Where a robot's lifting column leaves its cabinet, a plate should narrow the gap and spare the column's paint if the two ever touch. Take the column's axis as datum, with x to the rear.

The column is 220 mm square with 12 mm corner radii, and rises 650 mm. The cabinet's steel top is 10 mm thick and has a 226 mm square opening. Behind the column that opening continues for a cable duct.

A cable box travels with the column. It begins at x = 109 mm and comes down to 25 mm above the steel top. That distance keeps a finger whole, so nothing may reduce it. On the other sides, nothing that overhangs comes lower than 37 mm above the steel top.

The plate carries no load. Hands and dust reach it. 100 a year.

Acetal slides on paint without scratching it and needs no lubricant. The plate is 280 x 280 x 10 mm, routed from sheet, with its holes and countersinks cut in the same set-up.

It is a U, open to the rear, so the duct passes freely. The cut-out is 224 mm wide with 14 mm corner radii, which leaves 2 mm to the column at the front and on both sides. The steel opening alone would leave 3 mm.

Its arms end at x = 85 mm, 24 mm before the cable box. Under the box, a 10 mm plate would cut the finger room from 25 to 15 mm. On the other sides at least 27 mm remain.

Arms that stop just short of the box still take finger room. If they end at x = 105 mm, it is only √(4² + 15²) = 15.5 mm from their upper end edges to the box's lower edge, so a finger that lies along an arm and reaches under the box can be crushed. Ending them at x = 85 mm leaves √(24² + 15²) = 28 mm.

Four M5 screws hold it down. Two sit at the front and one in each 28 mm wide arm, 14 mm from both its edges. The arms' screws are at x = 70 mm, 15 mm from the ends; the steel top's designer is asked to move their threads there from x = 80 mm. All are countersunk, so no head stands up into the finger room.

The part in build123d (millimetres):

```python
"""Column wiper."""

from build123d import *

COLUMN = 220
COLUMN_R = 12
WIPER_X, WIPER_W, WIPER_T, WIPER_GAP = (-195, 85), 280, 10, 2  # the arms end 24 before the cable box, to leave a finger's room
WIPER_SCREWS = [(x, s * (WIPER_W / 2 - 14)) for x in (-160, 70) for s in (-1, 1)]
CLEAR = {3: 3.4, 4: 4.5, 5: 5.5, 6: 6.6, 8: 9, 10: 11, 12: 13.5, 14: 15.5}
DOWN = (Align.CENTER, Align.CENTER, Align.MAX)
CUT = Mode.SUBTRACT


def drill(places, d, depth):
    with Locations(*places):
        Cylinder(d / 2, depth, align=DOWN, mode=CUT)


def countersink(places, m, depth):
    with Locations(*places):
        Cone(CLEAR[m] / 2, 1.12 * m + 1, 1.12 * m + 1 - CLEAR[m] / 2, align=DOWN, mode=CUT)
    drill(places, CLEAR[m], depth)


def slab(w, h, z0, z1, r=2, at=((0, 0),), mode=Mode.ADD):
    """A rounded rectangle at each of the places, from z0 to z1."""
    with BuildSketch(Plane.XY.offset(z0)) as plan:
        with Locations(*at):
            RectangleRounded(w, h, r)
    extrude(plan.sketch, z1 - z0, dir=(0, 0, 1), mode=mode)


def on_top(points, z):
    return [Pos(x, y, z) for x, y in points]


with BuildPart() as wiper:
    slab(WIPER_X[1] - WIPER_X[0], WIPER_W, 0, WIPER_T, 8, [(sum(WIPER_X) / 2, 0)])
    slab(2 * COLUMN, COLUMN + 2 * WIPER_GAP, 0, WIPER_T, COLUMN_R + WIPER_GAP, [(COLUMN / 2 - WIPER_GAP, 0)], CUT)
    countersink(on_top(WIPER_SCREWS, WIPER_T + 1), 5, WIPER_T + 1)

result = wiper.part
```
